Each wheel of a pool floor cleaner needs a fixed axle that stands out from the plastic chassis.

With x measured from the middle plane, the chassis offers a 7.95 mm bore from x = 77 to its outer face at 88. There is free room inboard to x = 73, reachable from above. Two bushes of 8.24 mm bore run on the axle, from 90.5 to 98.5 and from 108 to 116. The inner one needs a thrust face 0.2 mm away from it. A hub cap must be clamped against the axle's outer end at x = 116.5 by an M4 × 10 screw, of which 6.9 mm enters.

Worst load: 110 N across the axle at x = 103.3, when the cleaner is set down hard on one wheel. A fall on its side pushes the wheel and the axle inward. It is always wet with chlorinated water. 300,000 a year.

Constant wetting in chlorinated water asks for stainless 316, and at this number the blank is headed from wire instead of turned from thicker bar.

An 8 mm diameter suits the bores. The load acts 15.3 mm outside the chassis: 110 × 15.3 / 50.3 = 33 MPa in bending, which is low.

The collar, 14 mm across and 2.3 mm thick, does two jobs. Its inner face stops on the chassis at x = 88 and spreads a sideways blow over the plastic. Its outer face, at 90.3, is the bush's thrust face.

The shank presses into the bore by 0.05 mm. Just inboard of the boss, a groove 7 mm in diameter and 1 mm wide takes a DIN 6799 clip, so an outward pull does not rely on the press fit. The outer end is tapped M4 for 10 mm, deeper than the screw reaches.

A plain shank would not do, because the clip does not stop it turning. The press gives about 5.3 MPa in the chassis's ABS, which at a friction of 0.2 holds 0.2 × 5.3 × π × 8 × 11 × 4 = 1,170 N mm, or 1.2 N m, when new, and perhaps half of that once the plastic has relaxed. The hub screw takes about 1 N m to tighten and nearly as much to undo, so in service a plain axle could turn with it, out of reach behind the wheel.

So the shank has a straight knurl from x = 80 to 87, rolled at a pitch of 0.6 mm: 42 ridges, 8.3 mm over the crests and 7.7 mm in the valleys. The plain end of the shank guides it in, and the crests bite 0.175 mm into the bore. Against 1 N m the ridges press on the plastic with 1,000 / (42 × 7 × 0.175 × 4) = 4.9 MPa, and ABS yields at about 40 MPa.

CAD program (CadQuery, mm):

```python
"""Stub axle."""

import math
import cadquery as cq

AXLE_D = 8
AXLE_END_X, AXLE_BOSS_X, COLLAR_D, COLLAR_THICK, AXLE_GROOVE = 116.5, 77, 14, 2.3, (7, 1)
SIDE_X = 88
KNURL_X, KNURL_D, KNURL_RIDGES = (80, 87), (7.7, 8.3), 42  # its ends, and its diameters in the valleys and over the crests


def turned(*points):
    """A polygon of (radius, z), revolved about z."""
    return cq.Workplane("XZ").polyline(points).close().revolve(360, (0, 0), (0, 1))


def knurl():
    """The straight knurl that keeps the axle from turning in the chassis."""
    start, end = KNURL_X
    corners = []
    for k in range(2 * KNURL_RIDGES):
        radius, angle = KNURL_D[k % 2] / 2, math.pi * k / KNURL_RIDGES
        corners.append((radius * math.cos(angle), radius * math.sin(angle)))
    return cq.Workplane("XY", origin=(0, 0, start)).polyline(corners).close().extrude(end - start)


def make_stub_axle():
    """z is the distance from the cleaner's middle plane. Knurled in the chassis, tapped M4 at its outer end."""
    r, start = AXLE_D / 2, AXLE_BOSS_X - 3
    floor, near = AXLE_GROOVE[0] / 2, AXLE_BOSS_X - AXLE_GROOVE[1]
    groove = [(r, near), (floor, near), (floor, AXLE_BOSS_X), (r, AXLE_BOSS_X)]  # for a DIN 6799 clip
    collar = [(r, SIDE_X), (COLLAR_D / 2, SIDE_X), (COLLAR_D / 2, SIDE_X + COLLAR_THICK), (r, SIDE_X + COLLAR_THICK)]
    waist = [(r, KNURL_X[0]), (floor, KNURL_X[0]), (floor, KNURL_X[1]), (r, KNURL_X[1])]  # filled by the knurl
    axle = turned((0, start), (r - 0.5, start), (r, start + 0.5), *groove, *waist, *collar, (r, AXLE_END_X - 0.5), (r - 0.5, AXLE_END_X), (0, AXLE_END_X))
    hole = turned((0, AXLE_END_X), (2, AXLE_END_X), (2, AXLE_END_X - 10), (1.65, AXLE_END_X - 10), (1.65, AXLE_END_X - 12), (0, AXLE_END_X - 13))
    return axle.union(knurl()).cut(hole)


result = make_stub_axle()
```
